A robot's steered drive wheel is turned by a pinion with 20 teeth of module 2, 21 mm wide, whose axis is 120 mm from the steering axis. The gear wanted here sits on the turning fork plate and fits round a bearing ring of 165 mm outside diameter, whose top is 21 mm above that plate. The plate offers eight 5.5 mm holes on a 180 mm circle, and the pinion starts 1 mm above it. An 8 mm inductive switch looks down from 1 mm above the bearing's top, 90 mm from the axis, and must find straight ahead; there it stands opposite the pinion, midway between two of the plate's holes. A fixed guard leaves 209 mm of diameter. Steering torque is 150 N m, with peaks of 240 N m, over 100 degrees each way; the gear is greased. Yearly need: 240.

A centre distance of 120 mm with 20 teeth of module 2 calls for 100 teeth, so the tip diameter is 204 mm and clears the guard by 2.5 mm all round. The gear is 21 mm high, flush with the bearing, and overlaps the pinion by 20 mm. Peak tooth force is 240 / 0.1 = 2,400 N, and root stress about 2,400 / (20 x 2 x 0.45) = 133 MPa.

Between the 165 mm bore and the tooth roots only 15 mm of ring is left. I use 42CrMo4, turned from tube, hobbed, then quenched and tempered to 34 HRC. The bore is ground afterwards, because it centres the teeth on the bearing and a thin ring moves in heat treatment.

Eight blind M5 threads, 15 mm deep, enter from below. A 9 mm hole, 6 mm deep, in the top face is the switch's mark, midway between two threads.

The model, in CadQuery:

```python
"""Steering gear."""

import math
import cadquery as cq

FORK_SEAT = (165.5, 1)
SLEW_D = 165
SLEW_B = 22
MODULE = 2
GEAR_TEETH = 100
BACKLASH = 0.1
ROOT_R = 0.6
GEAR_BLANK, GEAR_PCD, GEAR_SCREWS, GEAR_THREAD = 210, 180, 8, 15
HOME_AT = (-90, 0)
HOME_MARK = (9, 6)
PITCH = {3: 0.5, 4: 0.7, 5: 0.8, 6: 1, 8: 1.25, 10: 1.5, 12: 1.75}
LEAD_IN = 0.5
GEAR_W = SLEW_B - FORK_SEAT[1]


def tap_blind(d, depth, points):
    """A thread from z = 0 up to depth, with two pitches of core hole behind it."""
    core = points.circle(round(d - PITCH[d], 1) / 2).extrude(depth + 2 * PITCH[d])
    return points.circle(d / 2).extrude(depth).union(core)


def gear_outline(teeth):
    """20 degree involute teeth, the first on +x."""
    pitch = MODULE * teeth / 2
    base, root, tip = pitch * math.cos(math.radians(20)), pitch - 1.25 * MODULE, pitch + MODULE

    def involute(r):
        angle = math.acos(min(base / r, 1))
        return math.tan(angle) - angle

    def half_tooth(r):
        return (math.pi * MODULE / 2 - BACKLASH) / (2 * pitch) + involute(pitch) - involute(r)

    def polar(r, angle):
        return r * math.cos(angle), r * math.sin(angle)

    step, waist = 2 * math.pi / teeth, pitch - 0.15 * MODULE
    wire = cq.Workplane("XY").moveTo(*polar(root, -half_tooth(root)))
    for mid in [i * step for i in range(teeth)]:
        wire = (
            wire.threePointArc(polar(waist, mid - half_tooth(waist)), polar(tip, mid - half_tooth(tip)))
            .lineTo(*polar(tip, mid + half_tooth(tip)))
            .threePointArc(polar(waist, mid + half_tooth(waist)), polar(root, mid + half_tooth(root)))
            .lineTo(*polar(root, mid + step - half_tooth(root)))
        )
    outline = cq.Face.makeFromWires(wire.close().val())
    return outline.fillet2D(ROOT_R, [v for v in outline.Vertices() if math.hypot(v.X, v.Y) < root + 0.01])


def make_steering_gear():
    gear = (
        cq.Workplane("XY")
        .circle(GEAR_BLANK / 2)
        .circle(SLEW_D / 2)  # H7, on the bearing's outer ring; ground once the gear is quenched and tempered
        .extrude(GEAR_W)
        .edges("%CIRCLE")
        .edges(cq.selectors.RadiusNthSelector(0))
        .chamfer(LEAD_IN)
    )
    screws = cq.Workplane("XY").polarArray(GEAR_PCD / 2, 180 / GEAR_SCREWS, 360, GEAR_SCREWS)
    gear = gear.cut(tap_blind(5, GEAR_THREAD, screws))

    home_r = HOME_MARK[0] / 2
    home = (
        cq.Workplane("XZ", origin=(*HOME_AT, GEAR_W - HOME_MARK[1]))
        .polyline([(0, -0.3 * HOME_MARK[0]), (home_r, 0), (home_r, HOME_MARK[1]), (0, HOME_MARK[1])])
        .close()
        .revolve(360, (0, 0, 0), (0, 1, 0))
    )
    gear = gear.cut(home)

    teeth = cq.Solid.extrudeLinear(gear_outline(GEAR_TEETH), cq.Vector(0, 0, GEAR_W))
    return gear.intersect(cq.Workplane(obj=teeth))


result = make_steering_gear()
```
